The cam shaft of our spring drive must never run backward while its springs are being stretched. A one-way bearing sees to that, and it needs a housing on a 6 mm steel side plate. We make 400 drives a year.

The bearing is 80 mm outside and 22 mm wide. A key 10 mm wide and 6 mm high, half sunk in the bearing's rim, stops its outer ring from turning. The bearing goes in from the plate's inner face, which is the datum, and must end flush with it. The plate has a 92 mm hole for the housing.

On the outer side a crank turns 26 mm from the datum. Another boss, 40 mm across, stands 70 mm below the shaft's axis.

The springs turn the shaft back with up to 176 N m and load the bearing with about 3 kN across the shaft, an estimate still to be tested.

A 6 mm plate cannot hold a bearing 22 mm wide, nor a key that takes 4.4 kN (176 N m at 40 mm). So a ring is welded into the plate and carries both.

It is 24 mm long: 22 mm of seat and a 2 mm lip, bored to 72 mm, against which the bearing is pressed. That ends 2 mm short of the crank. The outside is 96 mm, which passes the boss below with 2 mm to spare and leaves 4.7 mm of wall behind the keyway. A 91.8 mm spigot drops into the plate, and its shoulder sets the depth. Behind the keyway the spigot's own wall is only 2.6 mm, but there the plate surrounds it.

The key bears on about 2.5 × 22 mm of the keyway's side, at 80 MPa. S235 takes that and welds well.

The ring is turned from thick tube, which saves drilling out the middle. The keyway is broached right through. Welding would distort a finished seat, so this is bored last, 0.035 mm under the bearing's size for a press fit.

CAD program (OpenSCAD, mm):

```openscad
// Backstop boss. Keyed to the one-way bearing, which keeps the cam shaft from running back.

$fn = 180;

SEAT = 0.035;
LOOSE = 0.2;
KEY_ROOM = 3.3;
KEY_EDGE = 0.5;
SIDE_T = 6;
BACKSTOP = [40, 80, 22];
BOSS_LIP = 2;
CAM_BOSS_D = 92;
RIM_KEY = [10, 6, BACKSTOP[2]];
eps = 0.01;

module rounded(u0, u1, v0, v1, radius) {
    offset(r = radius) offset(delta = -radius)
        translate([u0, v0]) square([u1 - u0, v1 - v0]);
}

// A shaft along z with one step; a step is [diameter, where it ends]. lead is the chamfer of both ends.
module shaft(start, first, last, lead = 0.5) {
    r0 = first[0] / 2;
    r1 = last[0] / 2;
    rotate_extrude()
        polygon([
            [0, start], [r0 - lead, start], [r0, start + lead],
            [r0, first[1]], [r1, first[1]],
            [r1, last[1] - lead], [r1 - lead, last[1]], [0, last[1]]
        ]);
}

module keyway_section(d, width, angle) {
    rotate(angle) rounded(0, d / 2 + KEY_ROOM, -width / 2, width / 2, KEY_EDGE);
}

// Broached through a hub of that bore.
module keyway(d, width, angle) {
    linear_extrude(height = 200, center = true) keyway_section(d, width, angle);
}

// The bearing is pressed in up to the lip.
module bearing_boss(spigot, outside, lip, seat, wide) {
    difference() {
        shaft(0, [spigot - LOOSE, SIDE_T], [outside, wide + BOSS_LIP]);
        translate([0, 0, -eps]) cylinder(d = lip, h = wide + BOSS_LIP + 2 * eps);
        translate([0, 0, -eps]) cylinder(d = seat - SEAT, h = wide + eps);
    }
}

module cam_boss(seat, wide) {
    bearing_boss(CAM_BOSS_D, CAM_BOSS_D + 4, seat - 8, seat, wide);
}

difference() {
    cam_boss(BACKSTOP[1], BACKSTOP[2]);
    keyway(BACKSTOP[1], RIM_KEY[0], 0);
}
```
